- Closes a battery bay in the underside of a robotic mower and carries the pack.
- 20,000 a year.
- Datum: middle of the bay, at the chassis's outer surface.
- The hatch lies in a recess 4.4 mm deep and 116 mm wide. The recess runs from 60 mm on one side of the middle to 71 mm on the other. Beyond 45 mm from the middle it narrows to 102 mm, and at both ends to 71 mm.
- Threaded M4 inserts sit in the recess's roof at ±52 and ±39 mm. The screw heads are 8 mm across.
- The bay's mouth is 82 × 94 mm. The pack, 79 × 91 mm, rests level with the recess's roof.
- A foam gasket, 2 mm thick and 4 mm wide, lies round the mouth with an 83 × 95 mm opening. It must be squeezed by a third.
- Load: 31 N from the pack and the pad above it.
- Hosed and muddy. Opened by its owner with a screwdriver and fingers.

Squeezing a 2 mm gasket by a third leaves 1.33 mm, so the plate is 4.4 − 1.33 = 3.07 mm thick. Round pads at the four screws rise to the full 4.4 mm and stop on the recess's roof. The squeeze then doesn't depend on how hard the owner turns the screws.

Glass-filled polypropylene is stiff enough between the screws and takes up little water. It is moulded in a plain two-plate tool, since everything draws in one direction.

Four ribs, also 4.4 mm high, carry the pack. A rim 2 mm wide stands just inside the gasket and keeps it in place. The counterbores are 2.4 mm deep and leave 2 mm of plastic under each head.

A tab at one end stops 6.5 mm short of the recess's edge, which leaves room for a fingernail or the screwdriver's tip, though not for a whole fingertip. A slot of 2.5 × 7 mm outside the gasket drains the recess.

CAD program (CadQuery, mm):

```python
"""Battery hatch."""

import math
import cadquery as cq

DRAFT = 2
PACK = (79, 91, 45)  # seven 21700 cells, four and three, in holders and a case
HATCH_CORNER = [(57.5, 44.5, 5), (50.5, 45.5, 4), (46, 53, 12), (35, 59.5, 10)]
HATCH_TAB = (35, 64.5)
HATCH_SLOT = (-53, -19.5, 2.5, 7)
HATCH_SCREW, HATCH_RECESS, HATCH_SINK, HATCH_PANEL = (52, 39), 4.4, 2.4, (26, -2, 30)
GASKET_T = 2
HATCH_T = HATCH_RECESS - GASKET_T * 2 / 3
ROOT = 2.5  # ribs, rim and pegs start inside the plate
RISE = HATCH_RECESS - ROOT


def neighbours(corners):
    """Each corner of an outline between the ones before and after it."""
    return zip([corners[-1], *corners[:-1]], corners, [*corners[1:], corners[0]])


def rounded(corners, z):
    """A closed wire at height z from corners (u, v, radius)."""
    arcs = []
    for before, here, after in neighbours(corners):
        p = cq.Vector(*here[:2])
        a = (cq.Vector(*before[:2]) - p).normalized()
        b = (cq.Vector(*after[:2]) - p).normalized()
        reach = here[2] / math.tan(a.getAngle(b) / 2)
        start, end = p + a * reach, p + b * reach
        arcs.append(((start.x, start.y), (end.x, end.y), here[2]))
    wire = cq.Workplane("XY", origin=(0, 0, z)).moveTo(*arcs[-1][1])
    for start, end, radius in arcs:
        wire = wire.lineTo(*start)
        if radius:
            wire = wire.tangentArcPoint(end, relative=False)
    return wire.close().val()


def symmetric(half):
    """The corners of a whole outline from those of its half at positive x."""
    return [*half, *[(-u, v, r) for u, v, r in half[::-1]]]


def shifted(before, here, after, by):
    """The corner of a line that runs that far to the left of the one through these three."""
    up = cq.Vector(0, 0, 1)
    a = up.cross(cq.Vector(here[0] - before[0], here[1] - before[1])).normalized()
    b = up.cross(cq.Vector(after[0] - here[0], after[1] - here[1])).normalized()
    place = cq.Vector(*here[:2]) + (a + b) * (by / (1 + a.dot(b)))
    radius = here[2] and here[2] - math.copysign(1, a.cross(b).z) * by
    return place.x, place.y, radius


def inset(corners, by):
    """The corners of an outline that lies that far inside an anticlockwise one."""
    return [shifted(*three, by) for three in neighbours(corners)]


def oblong(wide, long, radius):
    return cq.Sketch().rect(wide, long).vertices().fillet(radius)


def hatch_outline():
    """A hatch in plan, with its tab toward +y."""
    half, reach = HATCH_TAB
    tab = [*HATCH_CORNER[:-1], (half, HATCH_CORNER[-1][1], 0), (half, reach, 1)]
    return symmetric([*((u, -v, r) for u, v, r in HATCH_CORNER[::-1]), *tab])


def bay_outline(depth):
    return oblong(PACK[0] + 3 - 2 * depth, PACK[1] + 3 - 2 * depth, 4 - depth)


outline = hatch_outline()
top = inset(outline, HATCH_T * math.tan(math.radians(DRAFT)))
plate = cq.Solid.makeLoft([rounded(outline, 0), rounded(top, HATCH_T)], True)

root = cq.Workplane("XY", origin=(0, 0, ROOT))

# the pack lies on these ribs
ribs = root.rarray(1, 20, 1, 4).rect(PACK[0] + 1, 2).extrude(RISE, taper=0.6)

# rim that keeps the gasket in place
rim = (
    root.placeSketch(bay_outline(-0.4))
    .extrude(RISE, taper=DRAFT)
    .cut(root.placeSketch(bay_outline(1.6)).extrude(RISE, taper=-DRAFT))
)

screw_x, screw_y = HATCH_SCREW
pegs = root.rarray(2 * screw_x, 2 * screw_y, 2, 2).circle(5).extrude(RISE, taper=3)

hatch = (
    cq.Workplane(obj=plate)
    .union(ribs)
    .union(rim)
    .union(pegs)
    .faces("<Z")
    .workplane(origin=(0, 0, 0))
    .rarray(2 * screw_x, 2 * screw_y, 2, 2)
    .cboreHole(4.4, 8.4, HATCH_SINK)
)

x, y, side = HATCH_PANEL
panel = cq.Workplane("XY").placeSketch(oblong(side, side, 1)).extrude(0.4, taper=10)
hatch = hatch.cut(panel.translate((x, y, 0))).cut(panel.translate((-x, y, 0)))

x, y, wide, long = HATCH_SLOT
slot = cq.Workplane("XY").placeSketch(oblong(wide, long, 1)).extrude(HATCH_T, taper=DRAFT)
result = hatch.cut(slot.translate((x, y, 0)))
```
